This is the foot of a transmitter's thumb stick: it pivots sideways, reads its angle and carries the grip. Two per transmitter, 80,000 a year.

Datum: the pivot axis x at its middle; z up the centred stick.
- Nylon bearings: 4.2 mm bores from |x| 3.6 to 5.4. The room between them is 7.2 mm long and 8.3 mm wide.
- The stick rises through a slot 6.8 mm wide. At z 10 the slot's ends are 7.95 mm either side, and they open outward at 24°. They must stop the stick at ±25°.
- A lock nut and a grip, both M4, are set by the user. The nut's lowest place is z 21; the thread must reach z 33.5.
- Centring lever: flat face at z = 0, x −5.75 to −10.45, between trough walls at x −5.4 and −10.8, pivoted at y −11, sprung upward. Resistance must match both ways.
- Potentiometer rotor: x 5.7 to 7.9, bore 3.64 mm, flat 1.32 mm from the axis, without play.
- Pilots may push 10 N at z 39.

Users will reset the grip's height often, and a plastic M4 thread would wear. So a steel M4 stud, 35 mm long, stands in the mould, and acetal is moulded round it. Acetal runs dry in nylon bearings and keeps its size.

The stud reaches from 1.5 mm below the axis to 33.5 mm above. The neck round it is 6.4 mm at the axis, leans in by 1° and ends at 21 mm, where the nut sits. That lean and the slot's 24° add up, so the neck lies flat on its stop at 25°.

The hub is 7.4 mm in diameter and 7 mm long, with 4 mm journals. At one end is a cam with corners 2.75 and 5.5 mm from the axis, which are 8.25 and 16.5 mm from the lever's pivot. Both have the same ratio, so near the centre the stick resists equally both ways.

At full swing it doesn't, and there the part misses its brief: the leverage is 0.27 at the near corner and 0.33 at the far one, so one way is about a sixth weaker. The cam's near side must move out from 2.75 to 3.25 mm, and its lower edge be rounded to 0.5 mm, so that the contact creeps outward as the stick swings. At 25° the lever has sunk by 8°, and the cam's arm becomes 2.75 cos 33° + 0.5 sin 33° = 2.58 mm, against 8.13 mm on the lever. That is 0.32, and the two ways stay within 5% over the whole swing. The mould's parting must step up 0.5 mm at that edge.

At the other end a flatted 3.69 mm shaft presses into the 3.64 mm rotor. A 0.3 mm chamfer leads it in.

CAD program (CadQuery, mm):

```python
"""Stick hub. Moulded over the stud; its journals lie along x."""

import math
import cadquery as cq

DRAFT = 1.0  # plastics
EDGE_BREAK = 0.3
JOURNAL_D, POT_BORE, POT_FLAT, POT_SIZE = 4, 3.64, 1.32, (11, 2.2)
POT_PRESS = 0.05
HUB_HALF, HUB_D, NECK_D, NECK_TOP = 3.5, 7.4, 6.4, 21
INNER_LANE = 5.4
LANE = 5.4
INNER_POT = 5.7
CAM_FAR = 5.5
LEVER_PIVOT = -11
CAM_NEAR = CAM_FAR * LEVER_PIVOT / (LEVER_PIVOT - 2 * CAM_FAR)  # near the centre, both corners move the lever alike
STUD_D, STUD_FROM, STUD_LENGTH = 4, -1.5, 35  # M4


def along_x(x0, x1, d):
    return cq.Workplane("YZ", origin=(x0, 0, 0)).circle(d / 2).extrude(x1 - x0)


def cam_and_shaft(lane, pot):
    """Journals along x from a body's ends: the centring cam at one, the potentiometer's flatted shaft at the other."""
    journals = along_x(-lane - 0.2, pot - 0.2, JOURNAL_D)
    cam_x0, cam_x1 = -lane - LANE + 0.7, -lane - 0.19
    cam = cq.Workplane("XY", origin=(cam_x0, -CAM_NEAR, 0)).box(
        cam_x1 - cam_x0, CAM_NEAR + CAM_FAR, 2.2, centered=False
    )
    below_flat = cq.Workplane("XY", origin=(0, 0, -5)).box(
        30, 10, 5 + POT_FLAT + POT_PRESS / 2, centered=(False, True, False)
    )
    shaft = (
        along_x(pot - 0.3, pot + POT_SIZE[1] + 0.1, POT_BORE + POT_PRESS)
        .intersect(below_flat)
        .faces(">X")
        .edges()
        .chamfer(EDGE_BREAK)
    )
    return journals.union(cam).union(shaft)


def make_stick_stud():
    return (
        cq.Workplane("XZ")
        .polyline([
            (0, -STUD_LENGTH),
            (STUD_D / 2 - 0.45, -STUD_LENGTH),
            (STUD_D / 2, 0.48 - STUD_LENGTH),
            (STUD_D / 2, 0),
            (0, 0),
        ])
        .close()
        .revolve(360, (0, 0, 0), (0, 1, 0))
    )


barrel = (
    cq.Workplane("XY")
    .polyline([(-HUB_HALF, 0), (-HUB_HALF + 0.1, HUB_D / 2), (HUB_HALF - 0.1, HUB_D / 2), (HUB_HALF, 0)])
    .close()
    .revolve(360, (0, 0, 0), (1, 0, 0))
)
neck_top_r = NECK_D / 2 - NECK_TOP * math.tan(math.radians(DRAFT))
neck = (
    cq.Workplane("XZ")
    .polyline([(0, 0), (NECK_D / 2, 0), (neck_top_r, NECK_TOP), (0, NECK_TOP)])
    .close()
    .revolve(360, (0, 0, 0), (0, 1, 0))
)

result = (
    barrel
    .union(neck)
    .union(cam_and_shaft(INNER_LANE, INNER_POT))
    .cut(make_stick_stud().translate((0, 0, STUD_FROM + STUD_LENGTH)))
)
```
